At the front of a welding torch, one live piece holds the contact tip and lets the shielding gas out round it. It screws into a brass socket, 10 mm across, with an M8 x 1 thread 10 mm deep; the socket's face is the datum. Level with that face lies a loose ceramic washer, 10.2 mm inside and 14.6 mm outside, that this piece has to hold. The contact tip has an M6 thread 6 mm long and stands 22 mm out from its seat. It should end 2 mm inside the nozzle's mouth, which is 45 mm ahead of the datum. The nozzle is insulated and 15 mm wide inside. Gas comes through the socket round a 4 mm wire liner, with up to 300 A. Fitters change the piece on a hot torch with simple tools; 1,000 a year for new torches.

Tip and nozzle fix the length: 45 - 2 - 22 puts the tip's seat 21 mm ahead of the socket. The piece is turned from free-cutting brass, drilled, threaded and cross-drilled.

An 8 mm threaded tail enters the socket, with an undercut behind the thread, so that the shoulder closes on the socket's face. Most of the current passes there, and little through the thin undercut. The shoulder is 11.5 mm across: it overlaps the 10.2 mm washer and holds it, and stays 1.75 mm from the nozzle.

Ahead of it the body is 9 mm thick, which leaves a 3 mm ring for the gas. One 2.6 mm drill goes right through and gives two outlets, together 10.6 mm². The gap round the liner in the 5 mm bore has 7.1 mm², so the outlets don't throttle the gas. With wire and liner drawn back, a tommy bar in the same holes loosens the piece when it is hot.

The M6 thread is 7.5 mm deep, so the tip seats on the front face.

The part in OpenSCAD (millimetres):

```openscad
// Gas diffuser. z points forward to the contact tip; z = 0 lies 3 mm behind the socket's face, which is at NECK_FACE.

$fn = 96;

TIP_SEAT = 24;
NECK_FACE = 3;
DIFFUSER_THREAD = [8, 1, 8];  // diameter, pitch, length

edge = 0.3;          // lead-in on each standing corner
collar = 11.5;
collar_end = 12.5;
nose = 9;
bore = 5;
groove_width = 1.6;
groove_root = 6.7;
tip_thread = 6;
tip_thread_depth = 7.5;
gas_hole = 2.6;
gas_hole_z = 14.6;

start = NECK_FACE - DIFFUSER_THREAD[2];

module turned() {
    rotate_extrude()
        polygon([
            // outside
            [DIFFUSER_THREAD[0] / 2 - edge, start],
            [DIFFUSER_THREAD[0] / 2, start + edge],
            [DIFFUSER_THREAD[0] / 2, NECK_FACE - groove_width],
            [groove_root / 2, NECK_FACE - groove_width],
            [groove_root / 2, NECK_FACE],
            [collar / 2 - edge, NECK_FACE],
            [collar / 2, NECK_FACE + edge],
            [collar / 2, collar_end - edge],
            [collar / 2 - edge, collar_end],
            [nose / 2, collar_end],
            [nose / 2, TIP_SEAT - edge],
            [nose / 2 - edge, TIP_SEAT],
            // tip thread and bore
            [tip_thread / 2, TIP_SEAT],
            [tip_thread / 2, TIP_SEAT - tip_thread_depth],
            [bore / 2, TIP_SEAT - tip_thread_depth],
            [bore / 2, start + edge],
            [bore / 2 + edge, start]
        ]);
}

difference() {
    turned();

    // the gas holes also take a tommy bar
    translate([0, 0, gas_hole_z])
        rotate([0, 90, 0])
            cylinder(d = gas_hole, h = nose + 1, center = true);
}
```
